A robot's battery stands in an open bay and is changed through a hatch above. This part holds it down and stops it from sliding back.

Datum: the bay's flanges, z = 0; y = 0 at their two M5 threads, x = ±110; y to the rear.
- Pack: 181 wide, 3.9 kg, top at z = 77.5, rear face at y = 25. Its size may vary a little.
- Its plug leaves the rear face at x -66 to -50, up to z = 47.5.
- Foam pads, 12 thick, go on top of the pack and work best squeezed to 8.
- Bay walls: middle planes at x = ±95.5.
- Ceiling at z = 95.
- Load: three times the pack's weight, 115 N, upward or to the rear.
- It comes off with a hex key from above. Dry, indoors; 20 a year.

A bridge over the pack, with a tab behind it, does both jobs in one piece of 2 mm 5052 sheet, laser-cut and folded.

The legs stand in line with the bay's walls, 40 mm wide. The top's underside is at z = 85.5, which leaves 8 mm over the pack for the squeezed foam. Its upper face at 87.5 stays below the ceiling.

The tab is 80 mm wide, reaches down to z = 60.5 and so overlaps the pack by 17 mm. It ends above the plug and beside it. With 115 N to the rear, acting 17.5 mm below the top sheet, 2.0 N m over 80 x 2² / 6 = 53 mm³ gives 38 MPa, well within the sheet's strength.

Packs vary, so the feet have slots with 6 mm of travel along y. The strap is pushed forward until the tab bears on the pack, then its two screws are tightened.

The part in CadQuery (millimetres):

```python
"""Battery strap."""

import cadquery as cq

APRON_Z = 45
TRAY_Z = 135
TRAY_T = 2.5
TRAY_TOP = TRAY_Z + TRAY_T
BELLY_T = 2
BATTERY = (181, 80, 170)
BATTERY_Y = -150
BATTERY_Z = APRON_Z + BELLY_T
BATTERY_PLAY = 4
BATTERY_PAD_FITTED = 8
HANGER_X = BATTERY[0] / 2 + BATTERY_PLAY + BELLY_T / 2
HANGER_FOOT = 9
HANGER_SCREW_X = 110
STRAP_W, STRAP_Y, STRAP_TAB, STRAP_Z, STRAP_SLOT = 40, -135, 26, TRAY_TOP + BELLY_T, 6
CLEAR = {2: 2.2, 2.5: 2.9, 3: 3.4, 4: 4.5, 5: 5.5, 6: 6.6, 10: 11}
SIDES = (1, -1)
STRAP_SCREWS = [(s * HANGER_SCREW_X, STRAP_Y) for s in SIDES]

STRAP_H = BATTERY_Z + BATTERY[2] + BATTERY_PAD_FITTED - STRAP_Z

t, top = BELLY_T, STRAP_H + BELLY_T / 2
tab = BATTERY_Y + BATTERY[1] / 2 + t / 2 - STRAP_Y

# the sheet is bent to an inner radius of one thickness
r_in, r_out = t, 2 * t
z_in, z_out = top - t / 2, top + t / 2

x_in, x_out = HANGER_X - t / 2, HANGER_X + t / 2
foot_end = HANGER_SCREW_X + HANGER_FOOT
hat = (
    cq.Workplane("XZ")
    .moveTo(0, z_out)
    .lineTo(x_out - r_out, z_out)
    .tangentArcPoint((x_out, z_out - r_out), relative=False)
    .lineTo(x_out, t + r_in)
    .tangentArcPoint((x_out + r_in, t), relative=False)
    .lineTo(foot_end, t)
    .lineTo(foot_end, 0)
    .lineTo(x_in + r_out, 0)
    .tangentArcPoint((x_in, r_out), relative=False)
    .lineTo(x_in, z_in - r_in)
    .tangentArcPoint((x_in - r_in, z_in), relative=False)
    .lineTo(0, z_in)
    .close()
    .extrude(STRAP_W / 2, both=True)
    .mirror("YZ", union=True)
)

y_in, y_out = tab - t / 2, tab + t / 2
front = (
    cq.Workplane("YZ")
    .moveTo(0, z_out)
    .lineTo(y_out - r_out, z_out)
    .tangentArcPoint((y_out, z_out - r_out), relative=False)
    .lineTo(y_out, top - STRAP_TAB)
    .lineTo(y_in, top - STRAP_TAB)
    .lineTo(y_in, z_in - r_in)
    .tangentArcPoint((y_in - r_in, z_in), relative=False)
    .lineTo(0, z_in)
    .close()
    .extrude(STRAP_W, both=True)
)

# slots: it is pushed forward until its tab bears on the pack
slot_w = CLEAR[5] + 0.5
slots = (
    cq.Workplane("XY")
    .pushPoints([(x, 0) for x, _ in STRAP_SCREWS])
    .slot2D(STRAP_SLOT + slot_w, slot_w, 90)
    .extrude(t)
)

result = hat.union(front).cut(slots)
```
